- Connects the hot end cap of a resistor winding to a flexible lead, and keeps the lead's insulation away from the heat.
- Datum: the cap's flat outer face, z = 0, 13 mm across. The pin is joined to it there.
- A ceramic holder lies from z 1 to z 6, with a 3.5 mm hole on the pin's axis.
- Lead: 1.5 mm² stranded copper, PTFE insulated to 2.1 mm diameter, good for 260 °C. It is attached coaxially.
- Cement surrounds everything up to z 18. At least 5 mm of insulated lead must lie in it.
- Current: 2.3 A at most, for 12 s.
- A tug on the lead must not load the joint with the cap.
- 8,000 are needed each year.

The holder can take the tug if the pin has a head beneath it. The head is 5 mm across and 1 mm high, so it fills the space under the ceramic and is 1.5 mm wider than the hole.

The shank is 3 mm, with 0.25 mm of play in the hole. Stainless 304 welds well to the cap and conducts heat poorly, which suits a piece meant to keep the lead cool. Its 7 mm² is plenty for 2.3 A.

The pin is 12 mm long. That keeps the lead's insulation 12 mm from the cap, with 6 mm of it still embedded.

A headed pin in these numbers is turned from annealed 5 mm bar, and the crimp barrel is drilled on the same lathe. Cold heading would do for the head, but not for the barrel: pressing so deep a hole into 304 overloads a thin punch and hardens the wall. The barrel is 1.8 mm in diameter and 5 deep, under three diameters, so a plain drill does it, and the 0.6 mm wall stays soft enough to close on the strands.

The part in OpenSCAD (millimetres):

```openscad
// Terminal pin. Its head is welded on a cap and lies under the holder, which takes a pull on the lead.

$fn = 96;

// cold ends between caps and leads
pin_d = 3;
pin_l = 12;
pin_head_d = 5;
pin_head_h = 1;
pin_r = 0.2;

// crimped on the lead's 1.5 mm2 conductor
barrel_d = 1.8;
barrel_l = 5;

eps = 0.01;

module pin_outline() {
    // outer corners, then the inner corner under the head
    offset(r = pin_r) offset(delta = -pin_r)
        offset(r = -pin_r) offset(delta = pin_r)
            union() {
                translate([-pin_head_d / 2, 0])
                    square([pin_head_d, pin_head_h]);
                translate([-pin_d / 2, 0])
                    square([pin_d, pin_l]);
            }
}

module pin() {
    difference() {
        rotate_extrude()
            intersection() {
                pin_outline();
                translate([0, -eps])
                    square([pin_head_d, pin_l + 2 * eps]);
            }
        translate([0, 0, pin_l - barrel_l])
            cylinder(h = barrel_l + eps, d = barrel_d);
    }
}

pin();
```
